Two equal hubs and a rubber star couple a motor to a vacuum pump. Design the hub.

- Shafts: 19 diameter, ends 16 mm apart. Keys 6 wide, 32 long, top 12 above the axis, starting 4 mm from the motor shaft's end and 10 from the pump's.
- Rubber star between the hubs: six legs 8.7 wide at 60°, 51 across, core 25, 13 thick.
- Torque 5 N m at 1,440 rpm, with higher peaks at starting.
- The hubs must not creep along the shafts, nor touch each other.
- Room: 59 mm diameter. On the motor shaft, 36 mm of length from its end. On the pump shaft a fan's hub begins 30 mm from the end, and the coupling hub must hold it in place.
- Cooling air, up to 65 °C.
- 6,000 a year.

At 6,000 a year a press tool is worth having, and jaws with straight walls suit it, so the hub is sintered steel. Afterwards the set screw's hole is drilled and tapped, and the hub is ground and blackened.

The body is 52 in diameter and 30 long, which brings its back just against the fan. Three jaws stand 14 high, from radius 13 to 26. With 16 between the hubs they stay 2 mm off the opposite face. Each gap between interleaved jaws is 8.5, which holds the 8.7 legs without backlash.

At a mean radius of 19.5, 5 N m is 256 N, or 85 N a jaw, so starting peaks are harmless.

The bore is 19.02 and its keyway 6.05 wide, reaching 12.3 above the axis. That leaves 0.3 over the key and stays inside the jaws' inner radius. An M6 set screw at half length presses on the key and stops the hub from creeping.

The model, in build123d:

```python
"""Coupling hub."""

from math import cos, radians, sin
from build123d import *

Y = Vector(0, 1, 0)
Z = Vector(0, 0, 1)
HIGH = (Align.CENTER, Align.CENTER, Align.MAX)
M6 = (6, 1, 5)
PLAY = 0.05
SHAFT_D = 19
KEY_W = 6
KEY_SEAT = 6
HUB_D = 52
HUB_L = 30
JAW_L = 14
JAW_BORE = 26
CUSHION_LEG = 8.5
HUB_BORE = SHAFT_D + 0.02


def disc(x, y, d):
    return Face(Wire.make_circle(d / 2, Plane((x, y, 0))))


def drafted(face, z0, z1, angle=0):
    """The face, set at z0 and drawn to z1, narrowing by the angle."""
    way = Z * abs(z1 - z0)
    solid = Solid.extrude_taper(face, way, angle) if angle else Solid.extrude(face, way)
    return Pos(Z=z0) * (solid if z1 > z0 else solid.mirror(Plane.XY))


def cut(*solids):
    add(list(solids), mode=Mode.SUBTRACT)


def holes(mouths, out, d, depth):
    cut(*[Solid.make_cylinder(d / 2, depth, Plane(mouth, z_dir=-out)) for mouth in mouths])


def keyed_bore(d, play=0):
    with BuildSketch() as bore:
        Circle(d / 2)
        RectangleRounded(KEY_W + PLAY + play, KEY_SEAT + KEY_W + 0.3 + play, 0.25, align=(Align.CENTER, Align.MIN))
    return bore.face()


def cushion_outline(leg, core_d, d):
    with BuildSketch() as star:
        for angle in (0, 60, 120):
            Rectangle(2 * d, leg, rotation=angle)
        Circle(core_d / 2)
        Circle(d / 2, mode=Mode.INTERSECT)
    return star.face()


def jaw_outlines():
    sectors = (disc(0, 0, HUB_D) - cushion_outline(CUSHION_LEG, JAW_BORE, 2 * HUB_D)).faces()
    return [sectors.sort_by_distance((HUB_D * cos(radians(a)), HUB_D * sin(radians(a)), 0))[0] for a in (90, 210, 330)]


with BuildPart() as hub:
    Cylinder(HUB_D / 2, HUB_L, align=HIGH)
    extrude(jaw_outlines(), JAW_L, dir=Z)
    cut(drafted(keyed_bore(HUB_BORE), 0, -HUB_L))
    holes([(0, HUB_D / 2, -HUB_L / 2)], Y, M6[0], HUB_D / 2)

result = hub.part
```
